- Carries the bell-shaped rotor of a fan motor in two bearings inside the stator, at about 2,500 rpm, continuously.
- All positions are distances from the fan's mounting face.
- Bearings: two 608, bore 8 mm, at 5 to 12 mm and 55 to 62 mm. The rotor must slide out of them for service.
- Rotor hub: bore 8 H7, from 70 to 84 mm.
- Preload spring: 9.8 mm inside, between the far inner ring and the hub, 29 N.
- Retaining ring: DIN 471, 8 x 0.8 mm, against the near inner ring's outer face at 5 mm.
- A fixed cap lies at 1.5 mm.
- Pushed toward the mounting face, the rotor must stop before its 0.8 mm seal gap closes.
- Loads: 10 N of thrust away from the mounting face. For bending, take the whole fan's 2.2 kg at 43.5 mm. Motor torque doesn't pass through the shaft.
- Yearly need: 50,000.

The bearings' bore settles the diameter, not strength. 22 N at 43.5 mm bends the shaft at the hub's mouth with 22 x 26.5 = 583 Nmm, only 11.5 MPa in 8.03 mm. C45 bar is turned, knurled at the hub end and ground.

- **Journal:** 7.99 mm, so the spring can push the far inner ring along it and the rotor can be drawn out.
- **Hub seat:** 8.03 mm, a press fit in the 8 mm bore. The 6 mm next to the collar also get a straight knurl that stands 0.1 mm proud; the program leaves it out, so the drawing must call for it.
- **Collar:** 9.5 mm across, so it fits inside the spring. One end seats on the hub; the other stands 0.3 mm from the far inner ring and stops the rotor before the 0.8 mm seal gap closes.
- **Ring groove:** 7.6 mm across and 0.9 mm wide. Spring and thrust load its 4.8 mm² shoulder with 39 N, or 8 MPa.
- **Second groove:** beside the collar, it gives the grinding wheel a run-out.
- **Front end:** at 2.5 mm, at least 0.7 mm from the cap.

CAD program (OpenSCAD, mm):

```openscad
// Shaft.

$fn = 96;

SHAFT_D = 8;
BEARING_W = 7;
JOURNAL_D = SHAFT_D - 0.01;
BEARING_Z = [5, 55];
TUBE_END = BEARING_Z[1] + BEARING_W;
HUB_SEAT_D = SHAFT_D + 0.03;
SHAFT_Z = 2.5;
HUB_Z = 70;
ROTOR_END = 84;
STOP_D = 9.5;  // the shaft's collar seats on the hub, and meets the far inner ring before the labyrinth closes
END_FLOAT = 0.3;
STOP_Z = TUBE_END + END_FLOAT;
GROOVE_D = 7.6;  // DIN 471 for an 8 mm shaft
GROOVE_W = 0.9;
CLIP_T = 0.8;
GROOVES = [BEARING_Z[0] - CLIP_T, STOP_Z - GROOVE_W];  // for the circlip, and a run-out for the grinding wheel
CHAMFER = 0.3;

module band(r0, r1, z0, z1) {
    translate([r0, z0])
        square([r1 - r0, z1 - z0]);
}

r = JOURNAL_D / 2;
stop = STOP_D / 2;
seat = HUB_SEAT_D / 2;

// Half section to revolve about z: corners are [r, z].
module half_section() {
    difference() {
        polygon([
            [0, SHAFT_Z],
            [r - CHAMFER, SHAFT_Z],
            [r, SHAFT_Z + CHAMFER],
            [r, STOP_Z],
            [stop, STOP_Z],
            [stop, HUB_Z],
            [seat, HUB_Z],
            [seat, ROTOR_END - CHAMFER],
            [seat - CHAMFER, ROTOR_END],
            [0, ROTOR_END]
        ]);
        for (z = GROOVES)
            band(GROOVE_D / 2, SHAFT_D, z, z + GROOVE_W);
    }
}

rotate_extrude()
    half_section();
```
